A vacuum valve's poppet carries an O-ring, 13 x 1.5, that seals on a flat seat. The poppet supports the ring's inner side only. This part must hold the outer side, so that the ring stays put when the valve opens against 1 bar from either port.

Measured from the seat with the valve shut, the 316L poppet has:
- a nose 13.25 across at the seat, undercut to 12.04 at 1.2 mm, where the groove's floor lies;
- a round seat for this part, 16.92 across, from 1.2 to 3.5;
- a shoulder 20 across at 3.5, cut by two spanner flats 18 apart.

The part is fixed to the poppet for good and moves with it in a chamber 26 across. Metal contact at the seat limits the O-ring's squeeze. The surroundings are vacuum, air or nitrogen, and grease and plating are not allowed. The O-ring must not be cut when it is renewed by hand. We need 2,000 a year.

The O-ring needs an outer flank that overhangs it, on a part that can be joined to a 316L poppet. I turn a collar from 316L and leave it bare.

Its mouth is 15.75 across. With the 13.25 nose that leaves a gap of (15.75 - 13.25) / 2 = 1.25, so the 1.5 cord is held in. From a land 0.15 deep the flank opens at 30° to 16.96 at the groove's floor. The bore continues at that size to the back, so a plain boring tool reaches the flank from behind. In one piece with the poppet, the same flank would need a tool working through the 1.25 mouth.

The 16.96 bore slides over the poppet's 16.92 seat and centres there. The collar is 3.5 long, so it meets the shoulder with its front level with the nose. A 0.12 radius on the mouth protects the O-ring during renewal. The outside is 20, flush with the shoulder between its flats. There the seam is laser-welded in short stitches, before the O-ring goes in. The gaps between the stitches stay open: a closed seam would trap gas behind the O-ring, which could leak into the vacuum or push the ring out as the valve opens.

CAD program (OpenSCAD, mm):

```openscad
// Seal collar. The dovetail's outer flank.

$fn = 96;

SEAT_RING = [13, 1.5];
DOVETAIL_W = 1.25;
DOVETAIL_L = 1.2;
DOVETAIL_LAND = 0.15;
DOVETAIL_ANGLE = 30;
MOUTH_R = 0.12;
COLLAR_L = 3.5;
POPPET_D = 20;
EDGE = 0.3;
UNDERCUT = 2 * (DOVETAIL_L - DOVETAIL_LAND) * tan(DOVETAIL_ANGLE);
MOUTH_OUT = SEAT_RING[0] + SEAT_RING[1] + DOVETAIL_W;
ROOT_OUT = MOUTH_OUT + UNDERCUT;

// Points of an arc about c, from angle a to angle b.
function arc(c, r, a, b, steps = 12) =
    [for (i = [0:steps]) let (t = a + (b - a) * i / steps) c + r * [cos(t), sin(t)]];

// (radius, z) corners, revolved about Z.
rotate_extrude()
    polygon(concat(
        arc([MOUTH_OUT / 2 + MOUTH_R, MOUTH_R], MOUTH_R, 180, 270),
        [
            [POPPET_D / 2 - EDGE, 0],
            [POPPET_D / 2, EDGE],
            [POPPET_D / 2, COLLAR_L],
            [ROOT_OUT / 2, COLLAR_L],
            [ROOT_OUT / 2, DOVETAIL_L],
            [MOUTH_OUT / 2, DOVETAIL_LAND]
        ]
    ));
```
